Upper shell of a robot vacuum's water tank, which slides in from the rear under the dust bin and comes out by hand. A flat floor plate, its top at z 6.3, closes it below; the plate is cut away at x ±82.5 to 101.7 from y 131 back, so that parts of a latch can go down there. Datum: robot's centre on the floor, y rearward.

- Room: z up to 19, but 18.8 under the body's skirt, which follows the rim outside x ±104.8; y from 85.2, x ±126.8 at the front, ±141.8 at y 102, then the 175 mm rim.
- Holds at least 90 ml; is filled from above when out, and lets water seep from its floor.
- Hangs on two L-shaped hooks: webs at x ±98 to 100, feet out to 103 with their tops at z 16.7, y 90 to 126. The feet are 1.8 thick, and their last 4 mm at the rear slope down by 2.2.
- A rail 2 wide hangs to z 17.1 in the middle, y 86 to 168.
- Locks in two slots in the 2 mm ceiling: x ±84 to 92, rear edge y 128.2. From x ±81.8 outward and y 135.2 back the ceiling is cut away, up to the bin at z 21.
- The owner frees it with two fingers, without tools.
- 50,000 a year.

Only 12.4 mm of height is left above the floor plate, so the water goes wide: 160 x 66 x 10.6 mm inside, about 108 ml after the inner features. Outer walls and roof are 1.8 mm ABS, stiff and easy to join to a moulded floor; the side and rear walls round the water are 1.3 mm at their foot.

Slots in the roof take the hooks and a groove takes the rail. Their mouths flare, because the owner can't see them while pushing the tank in.

The latches are two tongues of the roof itself, 34 mm long and thickened to 3 mm. Each carries a ramped barb 1.9 mm high that enters the ceiling's slot by 1.6. Pressed down 3.8 degrees, the barb drops 1.9 mm and comes free, at about 1% strain. A key hangs from each tongue's end, with an opening 20 mm wide for a finger.

The 10 mm filler hole lies in a sunk recess, so its plug stays under the ceiling. A 1 mm hole lets air in as the water seeps out.

CAD program (CadQuery, mm):

```python
"""Tank."""

import math
import cadquery as cq

DRAFT = 1
DEEP_DRAFT = 0.6
BODY_R = 175
TANK_Y = 86
TANK_Z = (4.5, 6.3, 18.7)
TANK_WALL = 1.8
TANK_SHOULDER = [(126, TANK_Y, 4), (128, 96, 6), (141, 103)]
WATER_HALF = 80
WATER_END = 154
FILLER = (-58, 112)
BREATHER = (58, 112)
HOOK_X, HOOK_Y, HOOK_FOOT, HOOK_TIP = 98, (90, 126), TANK_Z[2] - TANK_WALL - 0.2, (4, 2.2)  # the hooks' tips slope down, to lift a low tank
RAIL = (2, 1.9)
LEAD_IN = (2.5, 10)
TONGUE_X, TONGUE_Y, TONGUE_T, BARB_Y, BARB_H = (83, 93), (100, 134), 3, 128, 1.9
FINGER_X = 102.2
TANK_KEY_Z = (7.3, 9)


def polar(r, degrees, about=(0, 0)):
    return about[0] + r * math.cos(math.radians(degrees)), about[1] + r * math.sin(math.radians(degrees))


def bearing_to(a, b):
    return math.degrees(math.atan2(b[1] - a[1], b[0] - a[0]))


def pair(solid):
    return solid.mirror("YZ", union=True)


def polygon(*corners):
    return cq.Sketch().polygon([*corners, corners[0]])


def rect(x0, x1, y0, y1, r=0):
    outline = polygon((x0, y0), (x1, y0), (x1, y1), (x0, y1))
    return outline.vertices().fillet(r).reset() if r else outline


def hull(a, b, grow=0):
    """The outline that a band takes round two circles (x, y, radius), the second to the right of the first."""
    (ax, ay, ar), (bx, by, br) = a, b
    way = math.degrees(math.acos((ar - br) / (bx - ax)))
    ar, br = ar + grow, br + grow
    return (
        cq.Workplane()
        .moveTo(*polar(ar, -way, a))
        .lineTo(*polar(br, -way, b))
        .threePointArc((bx + br, by), polar(br, way, b))
        .lineTo(*polar(ar, way, a))
        .threePointArc((ax - ar, ay), polar(ar, -way, a))
        .close()
    )


def inset(outline, by):
    return cq.Sketch().face(outline.copy().wires().val().offset2D(-by, "intersection")[0])


def prism(outline, z0, z1, draft=0):
    """The outline lies at z0 and narrows toward z1 by the draft."""
    return cq.Workplane(origin=(0, 0, z0)).placeSketch(outline).extrude(z1 - z0, taper=draft)


def across(profile, x0, x1):
    """A profile in (y, z) drawn out along x."""
    return cq.Workplane("YZ", origin=(x0, 0, 0)).polyline(profile).close().extrude(x1 - x0)


HOOK_NOTCH = HOOK_FOOT - HOOK_TIP[1] - 2.4  # in the tank's front wall


def tank_outline():
    foot, waist, shoulder = TANK_SHOULDER
    beyond = polar(40, bearing_to(waist, shoulder), shoulder)
    half = [foot[:2], waist[:2], beyond, (beyond[0], 2 * BODY_R)]
    return (
        polygon(*half, *[(-x, y) for x, y in half[::-1]])
        .vertices(">>Y[1]").fillet(waist[2]).reset()
        .vertices("<Y").fillet(foot[2]).reset()
        .circle(BODY_R, mode="i")
        .vertices(">X or <X").fillet(7).reset()
    )


def water_outline():
    return rect(-WATER_HALF, WATER_HALF, TANK_Y + TANK_WALL, WATER_END, 3)


def tongue_slits():
    """Round each latch, and wider behind it for a finger."""
    (x0, x1), (y0, y1), wide = TONGUE_X, TONGUE_Y, FINGER_X
    return [
        rect(x0 - 1.2, x0, y0, 180),
        rect(x1, x1 + 1.2, y0, 180),
        rect(x0 - 0.6, x1 + 0.6, y1, 180),
        rect(x0 - 0.6, wide, y1 + 1.2, 180),
    ]


def tank_key():
    return rect(TONGUE_X[0] + 0.2, TONGUE_X[1] - 0.2, TONGUE_Y[1] - 1, 180)


def flared(x0, x1, end, left=LEAD_IN[0], right=LEAD_IN[0]):
    """A slot, and the mouth that widens it toward the tank's front and runs 1 mm into it."""
    y0, y1, y2 = TANK_Y - 1, TANK_Y + TANK_WALL + 0.5, TANK_Y + LEAD_IN[1]
    mouth = polygon(
        (x0 - left, y0),
        (x1 + right, y0),
        (x1 + right, y1),
        (x1 - right / (y2 - y1), y2 + 1),
        (x0 + left / (y2 - y1), y2 + 1),
        (x0 - left, y1),
    )
    return [rect(x0, x1, y0, end), mouth]


def hook_slots():
    return flared(HOOK_X - 0.3, HOOK_X + 2.3, HOOK_Y[1], 2, 3.6)


_, z0, z1 = TANK_Z
(x0, x1), end, under = TONGUE_X, TONGUE_Y[1], z1 - TANK_WALL
outline = tank_outline()
tank = prism(outline, z0, z1, DRAFT)

# the water's room, and the hollows round it
grow = (under - z0) * math.tan(math.radians(DRAFT))
side = WATER_HALF + 1.3 + grow
water_wall = prism(rect(-side, side, 0, WATER_END + 1.3 + grow, 4.3 + grow), under, z0, DRAFT)
tank = tank.cut(prism(inset(outline, TANK_WALL), z0, under, DRAFT).cut(water_wall))
tank = tank.cut(prism(water_outline(), z0, under, DRAFT))

tank = tank.union(pair(prism(rect(x0 - 0.6, x1 + 0.6, TANK_Y + 1, end + 1), under, z1 - TONGUE_T)))  # the latches are thicker than the roof
for slit in tongue_slits():
    tank = tank.cut(pair(prism(slit, z1, z0 - 1, DEEP_DRAFT)))

leg = across([(end - 1.9, under), (end + 0.05, under), (end + 0.35, TANK_KEY_Z[0]), (end - 1.55, TANK_KEY_Z[0])], x0 - 1, x1 + 1)
leg = leg.intersect(prism(rect(x0 + 0.1, x1 - 0.1, end - 5, end + 5), under, z0, DEEP_DRAFT))
tank = tank.union(pair(leg))
key = prism(tank_key(), *TANK_KEY_Z).intersect(cq.Workplane().circle(BODY_R - 0.3).extrude(z1))
tank = tank.union(pair(key))
barb = across([(BARB_Y - 5.5, z1), (BARB_Y, z1), (BARB_Y, z1 + BARB_H), (BARB_Y - 1, z1 + BARB_H)], x0 + 1.5, x1 - 1.5)
tank = tank.union(pair(barb))

groove = flared(-RAIL[0] / 2 - 0.3, RAIL[0] / 2 + 0.3, 2 * BODY_R)
within = prism(inset(outline, 1), under, under - TANK_WALL)
for part in groove:
    tank = tank.union(prism(inset(part, -TANK_WALL), under, under - TANK_WALL).intersect(within))
for part in groove:
    tank = tank.cut(prism(part, z1, under))
for part in hook_slots():
    tank = tank.cut(pair(prism(part, z1, HOOK_NOTCH, DEEP_DRAFT)))
tank = tank.cut(across([(TANK_Y, z1 - 1.5), (TANK_Y + LEAD_IN[0], z1), (TANK_Y, z1)], -BODY_R, BODY_R))  # leads a high tank under the ceiling

recess = [(*FILLER, 8.8), (FILLER[0] + 16, FILLER[1], 5)]
tank = tank.union(hull(*recess, grow=1.7).extrude(2).translate((0, 0, under - 2)))
tank = tank.cut(hull(*recess).extrude(1.8).translate((0, 0, z1 - 1.8)))
filler = (
    cq.Workplane("XZ", origin=(*FILLER, 0))
    .polyline([(0, under), (5.4, under), (5, under - 0.4), (5, z0), (0, z0)])
    .close()
    .revolve(360, (0, 0, 0), (0, 1, 0))
)
tank = tank.cut(filler)
tank = tank.cut(cq.Workplane(origin=(*BREATHER, under)).circle(0.5).extrude(TANK_WALL))  # lets air in as the water seeps out

result = tank
```
